A small servo pans a camera; this shaft takes the turn from the servo's horn down to a fork, and hangs the fork and camera, about 0.2 kg, on a bearing. Heights are from the bearing's underside.

- Bearing 6801: 12 mm bore, 5 mm high. Its inner ring is 14.9 mm across, and the outer ring starts at 15.2 mm.
- Fork: clamps against the inner ring's underside and has a socket 10.2 mm across, 7.7 mm over two flats and 4.4 mm deep. An M3 cap screw from above, head 5.5 × 3 mm, pulls it up.
- Horn: nylon, arms 4.5 mm wide and 2 mm thick, 20.5 mm overall, with a 7 mm hub. The arms' lower face lies at 6.5 mm.
- Housing: 23 mm bore above the bearing.

Torque is 0.3 N m at most, and there must be no play between horn and shaft. Fifty a year.

The camera's aim depends on true diameters and a fit without play, so I turn the spindle from 6061-T6 and mill the slot and flats afterwards.

- The journal is 11.99 mm, a slip fit in the bearing that the screw then clamps.
- It ends 0.2 mm above the bearing's underside, so the fork bears on the inner ring and not on the spindle.
- Above the bearing, a step 14.5 mm across and 0.5 mm high touches only the inner ring. The 20 mm flange over it clears the outer ring and turns freely in the 23 mm housing.
- The flange has a slot 4.44 mm wide, 0.06 mm less than the horn's arms. They are pressed in, which removes the play. The slot's floor is at 6.5 mm.
- A 7.1 mm bore takes the horn's hub and, lower down, the screw's head, which ends 1.5 mm below the horn.
- The tenon, 10 mm across with flats at 7.5 mm, drives the fork, so the screw carries no torque.

The model, in FreeCAD:

```python
"""Pan spindle. Hangs on the bearing's inner ring; the horn is pressed into its slot, and its flats drive the fork. z = 0 under the bearing"""

import FreeCAD as App
import Part
from FreeCAD import Vector

HORN_W = 4.5
PAN_BORE = 12
PAN_WIDTH = 5
SPINDLE_FLANGE_D, SPINDLE_STEP_D, SPINDLE_STEP, SPINDLE_TOP, SPINDLE_SEAT = 20, 14.5, 0.5, 9.5, 2
TENON_D, TENON_FLATS, TENON_L, JOURNAL_SHORT, SPINDLE_BORE = 10, 7.5, 4, 0.2, 7.1
SLOT_W, SLOT_DEPTH = HORN_W - 0.06, 3  # the nylon horn is tight in the spindle's slot, so pan has no play, and lies so deep that the spline has end room in it
JOURNAL_D = PAN_BORE - 0.01

flange = PAN_WIDTH + SPINDLE_STEP
profile = [(1.7, -TENON_L), (TENON_D / 2 - 0.4, -TENON_L), (TENON_D / 2, 0.4 - TENON_L), (TENON_D / 2, JOURNAL_SHORT), (JOURNAL_D / 2 - 0.3, JOURNAL_SHORT), (JOURNAL_D / 2, JOURNAL_SHORT + 0.3),
           (JOURNAL_D / 2, PAN_WIDTH), (SPINDLE_STEP_D / 2, PAN_WIDTH), (SPINDLE_STEP_D / 2, flange), (SPINDLE_FLANGE_D / 2, flange), (SPINDLE_FLANGE_D / 2, SPINDLE_TOP),
           (SPINDLE_BORE / 2, SPINDLE_TOP), (SPINDLE_BORE / 2, SPINDLE_SEAT), (1.7, SPINDLE_SEAT)]
points = [Vector(0, r, z) for r, z in profile]
spindle = Part.Face(Part.makePolygon(points + points[:1])).revolve(Vector(0, 0, 0), Vector(0, 0, 1), 360)

for y in (TENON_FLATS / 2, -TENON_FLATS / 2 - 4):
    spindle = spindle.cut(Part.makeBox(TENON_D, 4, TENON_L + 1, Vector(-TENON_D / 2, y, JOURNAL_SHORT - TENON_L - 1)))

slot_l = SPINDLE_FLANGE_D + 1
spindle = spindle.cut(Part.makeBox(slot_l, SLOT_W, SLOT_DEPTH, Vector(-slot_l / 2, -SLOT_W / 2, SPINDLE_TOP - SLOT_DEPTH)))

result = spindle.removeSplitter()
Part.show(result)
```
